A drawer at the back of a robot vacuum cleaner must hold at least 180 ml of dust and 200 ml of mopping water, 0.25 kg in all, and come out rearward by hand; 50,000 are needed a year. With y forward from the robot's centre and z from the floor, its bay is 202 mm wide at the bottom and 202.8 mm at the top, the body's rear radius is 145 mm, and a foam gasket at y −48 surrounds air windows of 70 × 14 mm (z 22 to 36) and 60 × 6.5 mm (z 45 to 51.5). It takes a tank cover at z 51.2, a filter tray of 125.4 × 64.1 mm at z 43, 2 mm lid pins at y −43.2, z 53.2, a lid catch 25.2 mm wide that hangs down to z 38 between y −131.6 and −124.8, an inlet flap on three 2.1 mm rubber studs at x 0 and ±28, z 39.7, a latch 34 mm wide that sinks 3 mm on a 5 mm spring, two 6 mm wick grommets at x ±72, y −101, and a mop plate with 5.7 mm pegs at x ±84, y −88 and side clips at y −72.

Dust has to enter at the front middle, so the dust room sits there, 126 mm wide, and the water wraps round its other three sides. That gives about 200 ml and 230 ml. Both rooms are open on top, so one core of the mould forms them; the tank is closed later by its cover.

PC-ABS walls carry this small load. They are about 2 mm thick at the sides, but 3.2 to 3.6 mm at the rear and, below the filter tray's ledge, 3.3 to 3.9 mm between dust and water. The thickest sets the cooling time, about (3.9 / 2)² = 3.8 times that of a 2 mm wall, and the thick walls may show sink marks. Round each air window stands a bead only 1 mm wide. It sinks 0.85 mm into the gasket and seals without a hard push.

The dust room's rear corners have 10 mm radius and the front ones 4 mm, so the filter tray goes in one way only. A dry pocket in the rear wall guides the latch, with a post inside its spring. Baffles slow the water. Sockets in the underside take the mop's pegs. Slides form the air windows, the grooved rear wall and the recesses for the clips. The holes for the lid's pins run crosswise, so the clips' slides must reach round the front to core them too, or they are drilled.

The model, in FreeCAD:

```python
"""Bin."""

import math
import FreeCAD as App
import Part
from FreeCAD import Vector

DRAFT = 0.6  # degrees, on faces along a mould's pull
CORNER_R, ROOT_R = 1.2, 1  # inside corners of mouldings, about half a wall: between walls, and at their floor or roof
BOSS_ROOT_R = 0.7  # at the foot of a boss or a thin wall
PLAY = 0.3  # between mouldings that pass each other
HEIGHT = 70
FLANK_ANGLE = 35.3
GROOVE_Z, GROOVE_W, GROOVE_DEPTH = (39, 47.5), 3, 0.8
FLOOR_Z = 10
BAY_Y = -44.5
BAY_DRAFT = 0.55
GEAR_PIN = 2
PIN_PRESS = GEAR_PIN - 0.02
INLET_X, INLET_Z, OUTLET_X, OUTLET_Z = 35, (22, 36), 30, (45, 51.5)
GASKET_T, GASKET_SQUEEZE = 3, 0.85
BIN_X = 101
BIN_Y = -48
BIN_R = 144.8
BIN_TOP = 56.5
BIN_FLOOR = 12.6
TANK_Z = 51.2
TANK_TOP = 53.2
TANK_R = 141.6
TANK_WALL = 2
TANK_CORNER_R = 1.8
DUST_X, DUST_Y, DUST_CORNERS, TRAY_Z, LEDGE, SEAL_T, SEAL_SQUEEZE = 63, (-114.5, -49.8), (10, 4), 43, 1.2, 1.5, 0.4
STUD_D = 2
FLAP_STUDS = [(x, 39.7) for x in (-28, 0, 28)]
CATCH_Y = (-124.8, -131)
CATCH_POCKET_X = 13.3
HINGE_Y = -43.2
HINGE_Z = TANK_TOP
HINGE_X = 55
KNUCKLE_R = 3
LATCH_W = 34
LATCH_Z = 25
LATCH_TRAVEL = 3
LATCH_POCKET_X = 20.5
LATCH_POCKET_Y = (-139.5, -133.3)
LATCH_SPRING_Y = -138.2
BAFFLE_Y = -80
MOP_PEG = (84, -88)
PEG_D = 6
NOZZLE = (72, -101)
NOZZLE_D = 6
CLIP_X, CLIP_Y, CLIP_W, CLIP_Z, CLIP_BITE = 98.3, -72, 12, 23.4, 0.7  # the mop holder's two clips, by the edge that they catch on in the bin's side
FRONT = App.Placement(Vector(0, 0, 0), App.Rotation(Vector(0, 1, 1), 180))  # a profile on it is seen from ahead
SIDE = App.Placement(Vector(0, 0, 0), App.Rotation(Vector(1, 1, 1), 120))  # a profile of (y, z), extruded along x


def polar(radius, angle):
    return radius * math.cos(math.radians(angle)), radius * math.sin(math.radians(angle))


def both(solid):
    """A solid on the right side and its mirror image."""
    return [solid, solid.mirror(Vector(0, 0, 0), Vector(1, 0, 0))]


def rect(x0, x1, y0, y1, corner=0):
    return [(x0, y0, corner), (x1, y0, corner), (x1, y1, corner), (x0, y1, corner)]


def outline(points):
    """A closed path of (end, centre), where the centre is None for a straight line.

    The points run anticlockwise. A third number rounds the corner; a fourth item is the centre of an arc that leads to the point.
    """
    path = []
    for a, b, c in zip(points[-1:] + points[:-1], points, points[1:] + points[:1]):
        corner = Vector(b[0], b[1], 0)
        radius = b[2] if len(b) > 2 else 0
        if radius:
            u = (Vector(a[0], a[1], 0) - corner).normalize()
            v = (Vector(c[0], c[1], 0) - corner).normalize()
            half_angle = u.getAngle(v) / 2
            reach = radius / math.tan(half_angle)
            centre = corner + (u + v).normalize() * (radius / math.sin(half_angle))
            path += [(corner + u * reach, None), (corner + v * reach, centre)]
        else:
            path.append((corner, b[3] if len(b) > 3 else None))
    return path


def inset(path, distance):
    """The path moved inwards."""
    normals = []
    for (a, _), (b, centre) in zip(path[-1:] + path[:-1], path):
        if centre is None:
            normal = Vector(a.y - b.y, b.x - a.x, 0).normalize()
            normals.append((normal, normal))
        else:
            turn = -1 if (a - centre).cross(b - centre).z > 0 else 1
            normals.append(((a - centre).normalize() * turn, (b - centre).normalize() * turn))
    moved = []
    for (point, centre), (_, n), (m, _) in zip(path, normals, normals[1:] + normals[:1]):
        moved.append((point + (n + m) * (distance / (1 + n.dot(m))), centre))
    return moved


def cap(path, z):
    """The flat face within a path, at a height."""
    level = Vector(0, 0, z)
    edges = []
    for (a, _), (b, centre) in zip(path[-1:] + path[:-1], path):
        if centre is None:
            edges.append(Part.LineSegment(a + level, b + level).toShape())
        else:
            middle = centre + ((a + b) * 0.5 - centre).normalize() * (a - centre).Length
            edges.append(Part.Arc(a + level, middle + level, b + level).toShape())
    return Part.Face(Part.Wire(edges))


def drafted(points, start, end, draft=DRAFT, on=App.Placement()):
    """The outline extruded from start to end, up or down, narrowing on the way by the draft."""
    foot = outline(points)
    head = inset(foot, abs(end - start) * math.tan(math.radians(draft)))
    z0, z1 = Vector(0, 0, start), Vector(0, 0, end)
    faces = [cap(foot, start), cap(head, end)]
    for i in range(len(foot)):
        a, (b, centre) = foot[i - 1][0], foot[i]
        c, d = head[i - 1][0], head[i][0]
        if centre is None:
            faces.append(Part.Face(Part.makePolygon([a + z0, b + z0, d + z1, c + z1, a + z0])))
        else:
            u, v = a - centre, b - centre
            side = Part.LineSegment(a + z0, c + z1).toShape()
            faces.append(side.revolve(centre, u.cross(v), math.degrees(u.getAngle(v))))
    solid = Part.Solid(Part.Shell(faces))
    if solid.Volume < 0:
        solid.reverse()
    return solid.transformed(on.toMatrix())


def disc(diameter, point, start, end, draft=0.0, on=App.Placement()):
    """A round peg from start to end, narrowing on the way by the draft."""
    radius, length = diameter / 2, abs(end - start)
    base, way = Vector(point[0], point[1], start), Vector(0, 0, end - start)
    if draft:
        solid = Part.makeCone(radius, radius - length * math.tan(math.radians(draft)), length, base, way)
    else:
        solid = Part.makeCylinder(radius, length, base, way)
    return solid.transformed(on.toMatrix())


def revolved(profile):
    """A closed wire in the xz plane turned about z."""
    return Part.Face(profile).revolve(Vector(0, 0, 0), Vector(0, 0, 1), 360)


BAY_FACE = App.Placement(Vector(0, BAY_Y - 0.53, 0), App.Rotation(Vector(1, 0, 0), -BAY_DRAFT)) * FRONT  # the drafted wall that carries the bin's gasket


def rear_sector(angle):
    """All that lies behind two rays from the origin, each at this angle behind the x axis."""
    x, y = polar(200, -angle)
    return [(0, 0), (-x, y), (-x, -200), (x, -200), (x, y)]


def air_windows(grow=0.0):
    return [rect(-INLET_X - grow, INLET_X + grow, INLET_Z[0] - grow, INLET_Z[1] + grow, 2),
            rect(-OUTLET_X - grow, OUTLET_X + grow, OUTLET_Z[0] - grow, OUTLET_Z[1] + grow, 2)]


def dust_plan(grow=0.0):
    """Its rear corners are rounder than the front ones, so that the filter tray goes in one way only."""
    x, (y0, y1), (rear, front) = DUST_X + grow, DUST_Y, DUST_CORNERS
    return [(-x, y0 - grow, rear + grow), (x, y0 - grow, rear + grow), (x, y1 + grow, front + grow), (-x, y1 + grow, front + grow)]


def pocket_outline(grow=0.0, corner=0.6):
    """The dry pocket of the latch and of the lid's catch: its front corners, from right to left."""
    x, c, y, front = LATCH_POCKET_X + grow, CATCH_POCKET_X + grow, LATCH_POCKET_Y[1] + grow, CATCH_Y[0] + 0.8 + grow
    return [(x, y, corner), (c, y, corner), (c, front, corner), (-c, front, corner), (-c, y, corner), (-x, y, corner)]


def tank_plan():
    """The water runs round three sides of the dust room."""
    r = TANK_CORNER_R
    x, front = BIN_X - TANK_WALL, BIN_Y - TANK_WALL
    dust, back, back_r = DUST_X + TANK_WALL, DUST_Y[0] - TANK_WALL, DUST_CORNERS[0] + TANK_WALL
    pocket = LATCH_POCKET_X + TANK_WALL
    # Centres of the corners at the round outer wall
    ax, bx = x - r, pocket + r
    ay, by = -math.sqrt((TANK_R - r) ** 2 - ax ** 2), -math.sqrt((TANK_R - r) ** 2 - bx ** 2)
    k = TANK_R / (TANK_R - r)
    origin = Vector(0, 0, 0)
    return [
        (pocket, by), (bx * k, by * k, 0, Vector(bx, by, 0)),
        (ax * k, ay * k, 0, origin), (x, ay, 0, Vector(ax, ay, 0)),
        (x, front, r), (dust, front, r), (dust, back, back_r),
        (-dust, back, back_r), (-dust, front, r), (-x, front, r),
        (-x, ay), (-ax * k, ay * k, 0, Vector(-ax, ay, 0)),
        (-bx * k, by * k, 0, origin), (-pocket, by, 0, Vector(-bx, by, 0)),
    ] + pocket_outline(TANK_WALL, r)[::-1]


def clip_recess():
    """Where a clip of the mop holder lies in the bin's right side, with the notch for its barb."""
    def side(half_width, z0, x):
        return drafted(rect(CLIP_Y - half_width, CLIP_Y + half_width, z0, CLIP_Z + 4), BIN_X, x, 1, SIDE)
    return side(CLIP_W / 2 + PLAY, FLOOR_Z - 1, CLIP_X).fuse(side(3.5, CLIP_Z - 0.05, CLIP_X - CLIP_BITE - 0.2)).removeSplitter()


def stud_holes():
    """For the flap's studs, whose heads lie sunk in the bin's front."""
    return [disc(STUD_D, p, BIN_Y, DUST_Y[1] - 2, 0, FRONT).fuse(disc(STUD_D + 1.8, p, BIN_Y, BIN_Y - 1.6, 1, FRONT)) for p in FLAP_STUDS]


band = BIN_R - 1.5
a, b = Vector(BIN_R - 1.2, 0, FLOOR_Z), Vector(BIN_R, 0, FLOOR_Z + 1.5)
chord = b - a
bulge = 1.6 - math.sqrt(1.6 ** 2 - (chord.Length / 2) ** 2)
middle = (a + b) * 0.5 + Vector(chord.z, 0, -chord.x).normalize() * bulge
wall = Part.Wire([Part.Arc(a, middle, b).toShape()] + Part.makePolygon([
    b,
    Vector(BIN_R, 0, BIN_TOP - 0.4),
    Vector(BIN_R - 0.4, 0, BIN_TOP),
    Vector(band + 0.1, 0, BIN_TOP),
    Vector(band, 0, TANK_Z),
    Vector(142.2, 0, TANK_Z),
    Vector(142.7, 0, FLOOR_Z),
    a,
]).Edges)
ledge, half = TRAY_Z - SEAL_T + SEAL_SQUEEZE, LATCH_W / 2 + PLAY

tub = drafted(rect(-BIN_X, BIN_X, -200, BIN_Y, 3), TANK_TOP, FLOOR_Z)
tub = tub.common(Part.makeCylinder(143.2, HEIGHT))
front_y = DUST_Y[1] - DUST_CORNERS[1]
above = Part.makeBox(400, 200, HEIGHT - TANK_Z, Vector(-200, -200, TANK_Z))
tub = tub.cut(above.cut(Part.makeBox(2 * DUST_X, -front_y, HEIGHT, Vector(-DUST_X, front_y, 0))))  # the front wall stands level with the tank top
tub = tub.fuse(revolved(wall).common(drafted(rear_sector(FLANK_ANGLE + 0.2), HEIGHT, 0))).removeSplitter()
wall_ends = [e for e in tub.Edges if e.BoundBox.ZLength > 40
             and e.CenterOfMass.y < DUST_Y[1] - 20 and abs(e.CenterOfMass.x) < BIN_X + 1]
tub = tub.makeFillet(BOSS_ROOT_R, wall_ends)  # behind the rear wall's ends
for z in GROOVE_Z:
    tub = tub.cut(revolved(Part.makePolygon([
        Vector(BIN_R - GROOVE_DEPTH, 0, z - GROOVE_W / 2 + 0.5),
        Vector(BIN_R + 0.2, 0, z - GROOVE_W / 2),
        Vector(BIN_R + 0.2, 0, z + GROOVE_W / 2),
        Vector(BIN_R - GROOVE_DEPTH, 0, z + GROOVE_W / 2 - 0.5),
        Vector(BIN_R - GROOVE_DEPTH, 0, z - GROOVE_W / 2 + 0.5),
    ])))

# Dust room with a ledge for the filter tray, and the tank
tub = tub.cut(drafted(dust_plan(), TANK_TOP, ledge))
tub = tub.cut(drafted(dust_plan(-LEDGE), ledge, BIN_FLOOR))
tub = tub.cut(drafted(tank_plan(), TANK_Z, BIN_FLOOR))
baffle = drafted(rect(DUST_X + 1, 88, BAFFLE_Y - 0.7, BAFFLE_Y + 0.7), TANK_Z - 4, BIN_FLOOR, -DRAFT)
tub = tub.fuse(both(baffle))  # baffles against sloshing
clip_back = drafted(rect(CLIP_X - 2.4, BIN_X - 1, CLIP_Y - CLIP_W / 2 - 2.2, CLIP_Y + CLIP_W / 2 + 2.2, 1), CLIP_Z + 6, BIN_FLOOR, -DRAFT)
tub = tub.fuse(both(clip_back)).removeSplitter()  # backs of the recesses for the mop's clips
upright_corners = []
for e in tub.Edges:
    x, y = abs(e.CenterOfMass.x), e.CenterOfMass.y
    at_baffle = abs(x - DUST_X - TANK_WALL) < 1 and abs(y - BAFFLE_Y) < 2
    at_clip = abs(x - BIN_X + TANK_WALL) < 1 and abs(y - CLIP_Y) < 10
    if e.BoundBox.ZLength > 10 and (at_baffle or at_clip):
        upright_corners.append(e)
tub = tub.makeFillet(CORNER_R, upright_corners)
tub = tub.fuse(both(disc(PEG_D + 3.6, MOP_PEG, BIN_FLOOR, 17, 1))).removeSplitter()
floor_corners = [e for e in tub.Edges
                 if all(abs(p.z - BIN_FLOOR) < 0.01 for p in [e.CenterOfMass] + [v.Point for v in e.Vertexes])]
tub = tub.makeFillet(ROOT_R, floor_corners)

# Air windows, each in a narrow bead that sinks into the bay's gasket
for outer, inner in zip(air_windows(1.6), air_windows(0.6)):
    bead = drafted(outer, -GASKET_T - 0.8, GASKET_SQUEEZE - GASKET_T, 4, BAY_FACE)
    tub = tub.fuse(bead.cut(drafted(inner, -GASKET_T - 0.8, GASKET_SQUEEZE - GASKET_T, -4, BAY_FACE)))
for window in air_windows():
    tub = tub.cut(drafted(window, DUST_Y[1] - 2, BIN_Y + 1, 0, FRONT))
tub = tub.cut(stud_holes())

# Pocket of the latch, with flat guides and a post in the spring
rear = LATCH_POCKET_Y[0]
pocket = drafted([(-half, -150), (half, -150), (half, rear), (LATCH_POCKET_X, rear)]
                 + pocket_outline()
                 + [(-LATCH_POCKET_X, rear), (-half, rear)], TANK_Z, BIN_FLOOR)
tub = tub.cut(pocket.common(disc(2 * TANK_R, (0, 0), TANK_Z, BIN_FLOOR, DRAFT)))
tub = tub.cut(drafted(rect(-half, half, LATCH_Z - LATCH_TRAVEL, HEIGHT, 0.3), -150, -139, 0, FRONT))
tub = tub.fuse(disc(3.6, (0, LATCH_SPRING_Y), BIN_FLOOR, BIN_FLOOR + 10, 2))

# Ears of the lid's hinge, sockets and recesses for the mop holder, and seats of the drip nozzles
slant = KNUCKLE_R * math.sqrt(0.5)
knuckle = Part.Arc(
    Vector(HINGE_X, HINGE_Y, HINGE_Z - KNUCKLE_R),
    Vector(HINGE_X, HINGE_Y + slant, HINGE_Z + slant),
    Vector(HINGE_X, HINGE_Y - KNUCKLE_R, HINGE_Z),
).toShape()
root = Part.makePolygon([
    Vector(HINGE_X, HINGE_Y - KNUCKLE_R, HINGE_Z),
    Vector(HINGE_X, BIN_Y - 0.6, TANK_TOP),
    Vector(HINGE_X, BIN_Y - 0.6, HINGE_Z - KNUCKLE_R),
    Vector(HINGE_X, HINGE_Y, HINGE_Z - KNUCKLE_R),
])
ear = Part.Face(Part.Wire([knuckle] + root.Edges)).extrude(Vector(3, 0, 0))
ear = ear.cut(Part.makeCylinder(PIN_PRESS / 2, 3, Vector(HINGE_X, HINGE_Y, HINGE_Z), Vector(1, 0, 0)))
tub = tub.fuse(both(ear))
tub = tub.cut(both(disc(PEG_D, MOP_PEG, FLOOR_Z, 15)))
tub = tub.cut(both(clip_recess()))
tub = tub.cut(both(disc(NOZZLE_D - 0.4, NOZZLE, BIN_FLOOR, FLOOR_Z, DRAFT)))

result = tub.removeSplitter()
Part.show(result)
```
